Design the driven pulley of a robot's forearm roll. It sits on a hollow shaft and also holds a bearing for a slow guard tube inside that shaft. Distances are from the belt's middle; forward is toward the gearbox.

- Belt: HTD 3M, 9 mm wide; this pulley has 48 teeth.
- Shaft: 30 mm, ending 3 mm forward, with a flat for a screw 9.7 mm forward and 14.3 mm from the axis.
- Shaft bearing 30 × 42 × 7: its inner ring's rear face is 16 mm forward and must be held by the pulley.
- A fixed plate's rear face is 14 mm forward, with a 38 mm hole round the shaft.
- Tube bearing 22 × 34 × 7: from 5 mm behind to 2 mm forward, outer ring tight.
- 2,750 rpm, peak torque 2.8 N m.
- 300 a year; removable from behind.

Pulley bar in 6061 comes with the HTD teeth already in it, so the piece is sawn off and turned, with no gear cutting.

The toothed face is 10 mm wide for the 9 mm belt. The tube bearing's seat is turned into it from behind, 33.98 mm wide for a light press, and leaves about 4 mm of metal under the tooth grooves.

Forward of the teeth, a 41 mm hub gives 5.5 mm of wall for an M4 set screw on the shaft's flat. The flat lies square to the screw, so friction at the screw's tip and at the far side of the bore must hold the peak torque. With a friction of 0.15 the screw has to press with 2.8 / (0.15 × (0.0143 + 0.015)) ≈ 640 N. Tightened to 0.8 N m, an M4 presses with about 0.8 / (0.2 × 0.004) = 1,000 N, which holds. The hub stops 0.5 mm short of the fixed plate. From there a 33 mm nose goes on through the plate's hole and bears on the inner ring alone. The 30 mm bore has a lead-in at the nose.

CAD program (CadQuery, mm):

```python
"""Roll pulley. z = 0 is the belt's middle, and z runs backward, away from the gearbox."""

import math
import cadquery as cq

LEAD = 0.6  # lead-in of seats and spigots
TIGHT = 0.02  # off the bore that a bearing is pressed into
CASE_X = (-10, 160)
BELT_PITCH = 3
LARGE_TEETH = 48
GROOVE_D, GROOVE_SINK, TOOTH_R, PULLEY_FACE = 1.92, 0.32, 0.3, 10  # HTD 3M: grooves 1.28 deep, rounded tips
ROLL_BELT_X = -33
DRIVE_D = 30

ROLL_BEARING = (30, 42, 7)
TUBE_BEARING = (22, 34, 7)
ROLL_PULLEY_SCREW_X = -23.3


def pulley_r(teeth):
    return teeth * BELT_PITCH / (2 * math.pi) - 0.38  # over the teeth, HTD 3M


def toothed(teeth):
    """The section of HTD 3M pulley bar, with a groove on +x."""
    r = pulley_r(teeth)
    return (
        cq.Sketch()
        .circle(r)
        .parray(r - GROOVE_SINK, 0, 360, teeth)
        .circle(GROOVE_D / 2, mode="s")
        .reset()
        .vertices()
        .fillet(TOOTH_R)
        .reset()
    )


ROLL_PULLEY_END = ROLL_BELT_X - CASE_X[0] + ROLL_BEARING[2]  # against the bearing's inner ring
PULLEY_SEAT_R, PULLEY_FLOOR = (TUBE_BEARING[1] - TIGHT) / 2, PULLEY_FACE / 2 - TUBE_BEARING[2]  # holds the guard tube's bearing

rim = cq.Workplane("XY", origin=(0, 0, -PULLEY_FACE / 2)).placeSketch(toothed(LARGE_TEETH)).extrude(PULLEY_FACE)

# hub, with a narrower end against the bearing
hub = (
    cq.Workplane("XZ")
    .polyline([
        (0, -PULLEY_FACE / 2), (20.5, -PULLEY_FACE / 2), (20.5, ROLL_PULLEY_END + 2.5),
        (16.5, ROLL_PULLEY_END + 2.5), (16.5, ROLL_PULLEY_END), (0, ROLL_PULLEY_END),
    ])
    .close()
    .revolve(360, (0, 0), (0, 1))
)

# bore and bearing seat, with their lead-ins
bore = (
    cq.Workplane("XZ")
    .polyline([
        (0, ROLL_PULLEY_END), (DRIVE_D / 2 + LEAD, ROLL_PULLEY_END), (DRIVE_D / 2, ROLL_PULLEY_END + LEAD),
        (DRIVE_D / 2, PULLEY_FLOOR), (PULLEY_SEAT_R, PULLEY_FLOOR), (PULLEY_SEAT_R, PULLEY_FACE / 2 - LEAD),
        (PULLEY_SEAT_R + LEAD, PULLEY_FACE / 2), (0, PULLEY_FACE / 2),
    ])
    .close()
    .revolve(360, (0, 0), (0, 1))
)

# set screw thread
screw_hole = cq.Workplane("YZ", origin=(20.5, 0, ROLL_BELT_X - ROLL_PULLEY_SCREW_X)).circle(4 / 2).extrude(-7)

pulley = rim.union(hub).cut(bore).cut(screw_hole)

result = pulley
```
